The camera of a racing quadcopter sits between two upright walls, and you're designing the wall. Datum: Y forward from the frame's centre, Z up from mid-height of the bay, in mm.

Above and below lie plates 1.5 thick, held 35 apart (±0.05) by screwed posts. Both have round-ended slots, 1.55 wide and 7.16 long overall, centred at Y 44.7 and 75.3. Sheets are gauged before routing, and the width of each slot follows the sheet whose tab it takes; the widths here are for 1.5. Posts 5 across stand in line with the wall at Y 34.5 and 87.5. The wall must not rattle.

A cross plate that holds the camera has a tab 9.5 x 1.5 on each side. It meets the wall at Y 75.2, Z 5, with its top leaning 20° to the rear, and must stay put without glue or screws. A cased camera may be fitted instead, on an M2 screw at Y 59.5, Z 0.

Weight limit 3 g. Yearly need: 6,000.

At 3 g, aluminium is out: this outline would weigh 5 g. Phenolic laminate 1.5 mm thick gives 2.6 g and is routed flat.

The wall is 46.8 mm long and fits between the posts with at least 0.5 mm to spare. Its shoulders are 35.1 mm apart, 0.1 mm more than the posts. Even with posts at their upper limit, the post screws still clamp it. Two tabs on each long edge, 6 mm long with 0.3 mm lead-ins, enter the slots. Round notches beside them let the shoulders seat.

The slot for the cross plate is 1.46 x 9.46 mm, 0.04 mm under its tab each way, so the tab is a press fit. Laminate sheet varies in thickness by more than 0.04 mm, so the slot's width is set 0.04 mm under the gauged thickness of the cross plate's sheet. Small cross slots at both ends clear the corners that a round cutter can't make square. A 2.5 mm hole takes the M2 screw. V notches above and below it save weight.

The model, in build123d:

```python
"""Side plate, drawn flat: its X is the frame's Y (forward), its Y the height from the middle of the bay."""

from build123d import *

PLATE_T = 1.5
POST_L = 35
TAB_L = 6
TAB_LEAD = 0.3  # lead-in at the tabs' corners and along one face
RELIEF_D = 1.6  # lets a shoulder seat beside its tab
TAB_ROWS = (44.7, 75.3)
SIDE_SQUEEZE = 0.1  # the shoulders stand higher than the posts, so the post screws clamp them between the two long plates
SIDE_H = POST_L + SIDE_SQUEEZE
SIDE_FRONT, SIDE_REAR = 84.3, 37.5
PIVOT_D, PIVOT_Y = 2.5, 59.5  # M2 side screws of a cased camera in the carrier's place; the buyer packs its case out to the bay with spacers
SIDE_HALF = [(SIDE_FRONT - 2.7, 9.6, 1), (SIDE_FRONT, 11, 1), (SIDE_FRONT, SIDE_H / 2, 0.5),
             (PIVOT_Y + 8.5, SIDE_H / 2, 1), (PIVOT_Y, 9, 3), (PIVOT_Y - 8.5, SIDE_H / 2, 1),
             (SIDE_REAR, SIDE_H / 2, 0.5), (SIDE_REAR, 13.5, 1), (50, 0, 6)]
CAMERA_TILT = 20  # fixed by the tabs' press fit in the side plates' slots
CARRIER_Y, CARRIER_RISE = 75.2, 5  # middle of those slots
CARRIER_GRIP = 0.04  # a slot is so much narrower and shorter than its tab
CARRIER_TAB_L = 9.5
CARRIER_RELIEF_L, CARRIER_RELIEF_W = 3.6, 1.2


def rounded(corners):
    """The face within corners (x, y, radius)."""
    with BuildSketch() as face:
        Polygon(*[(x, y) for x, y, _ in corners], align=None)
        for x, y, radius in corners:
            if radius:
                fillet(face.vertices().sort_by_distance((x, y, 0))[0], radius)
    return face.sketch


def both_flanks(half):
    """Corners above the X axis, continued below it."""
    return half + [(x, -y, r) for x, y, r in half[::-1] if y]


def tab(length):
    """A tab that stands along +Y from the origin, with lead-in corners."""
    with BuildSketch() as face:
        Rectangle(length, PLATE_T, align=(Align.CENTER, Align.MIN))
        chamfer(face.vertices().group_by(Axis.Y)[-1], TAB_LEAD)
    return face.sketch


def tab_reliefs(length):
    """The two notches in the shoulder beside such a tab."""
    with BuildSketch() as face:
        with GridLocations(length + RELIEF_D, 0, 2, 1):
            Circle(RELIEF_D / 2)
    return face.sketch


def tab_ends(plate, axis):
    """The upper edges of the tabs that stand out both ways along that axis."""
    edges = plate.faces().sort_by(Axis.Z)[-1].edges().group_by(axis)
    return edges[0] + edges[-1]


with BuildPart() as plate:
    with BuildSketch():
        add(rounded(both_flanks(SIDE_HALF)))
        with Locations(*[Location((y, s * SIDE_H / 2), 90 - s * 90) for y in TAB_ROWS for s in (1, -1)]):
            add(tab(TAB_L))
            add(tab_reliefs(TAB_L), mode=Mode.SUBTRACT)
    extrude(amount=PLATE_T)
    chamfer(tab_ends(plate, Axis.Y), TAB_LEAD)
    with BuildSketch():  # the carrier's slot, relieved at both ends
        with Locations(Location((CARRIER_Y, CARRIER_RISE), CAMERA_TILT)):
            Rectangle(PLATE_T - CARRIER_GRIP, CARRIER_TAB_L - CARRIER_GRIP)
            with GridLocations(0, CARRIER_TAB_L - CARRIER_GRIP - CARRIER_RELIEF_W, 1, 2):
                SlotOverall(CARRIER_RELIEF_L, CARRIER_RELIEF_W)
    extrude(amount=PLATE_T, mode=Mode.SUBTRACT)
    with Locations((PIVOT_Y, 0)):
        Hole(PIVOT_D / 2)

result = plate.part
```
